- Separates two phases where their end turns lie one round the other, at either end of a servo motor's stator.
- Datum: the stack's end face and the motor's axis.
- Inner phase: outside radius 25.5 mm. Outer phase: inside radius 25.75 mm. Both run from 7 to 16 mm off the stack.
- Below 6 mm the coils are taped separately.
- At one end, a wire splice 6° wide passes between the tiers, in a gap between two coils of the inner phase. It straddles the wire that links them, whose outside radius is 24.6 mm.
- The end wall is 18.5 mm from the stack.
- 325 V between phases at most, 130 °C, varnished in place.
- 2,000 a year.

Between the phases there is 0.25 mm, so the barrier is one layer of film that thick: polyester faced with aramid paper, good for class F. It is cut as a flat strip on a steel-rule die and rolled, which suits a part that must slip between finished coils.

The strip is 11 mm wide and lies from 6 to 17 mm off the stack. It therefore stands 1 mm proud of the copper on both edges, meets the taped part of the coils, and stays 1.5 mm off the end wall.

The ring is left open by 8°. That lets the 6° splice through with a degree to spare on each side. The opening is turned to the gap between two coils, so no coil of the inner phase faces it. At the splice's end the wire that links those coils does cross it, 1.15 mm inside the outer phase. The splice covers that wire but for a degree on each side, where its enamel and the 1.15 mm gap are enough for 325 V. The same piece serves both ends.

CAD program (FreeCAD, mm):

```python
"""Outer barrier. z = 0 is its edge toward the stack, 6 mm off the stack's end face; z points away from the stack, and the opening is at -x."""

import FreeCAD as App
import Part
from FreeCAD import Vector

FILM_T = 0.25
END_TURN_R = 18.5
TIER_T = (3.5, 3.25, 3)
KNEE_H, END_TURN_GAP, END_TURN_H = 6, 7, 16  # from the stack: a bundle has gathered into its tier; the end turn's underside; its top
BARRIER_H, BARRIER_SEAM = END_TURN_H + END_TURN_GAP - 2 * KNEE_H, 8  # it stands 1 proud of the end turns each way; degrees


def tier_radius(tier):
    """The inner radius of a tier of end turns."""
    return END_TURN_R + sum(TIER_T[:tier]) + tier * FILM_T


tier = 2

ring = Part.makeCylinder(tier_radius(tier), BARRIER_H, Vector(0, 0, 0), Vector(0, 0, 1), 360 - BARRIER_SEAM)
ring = ring.cut(Part.makeCylinder(tier_radius(tier) - FILM_T, BARRIER_H))

result = ring.rotated(Vector(0, 0, 0), Vector(0, 0, 1), BARRIER_SEAM / 2 - 180)
Part.show(result)
```
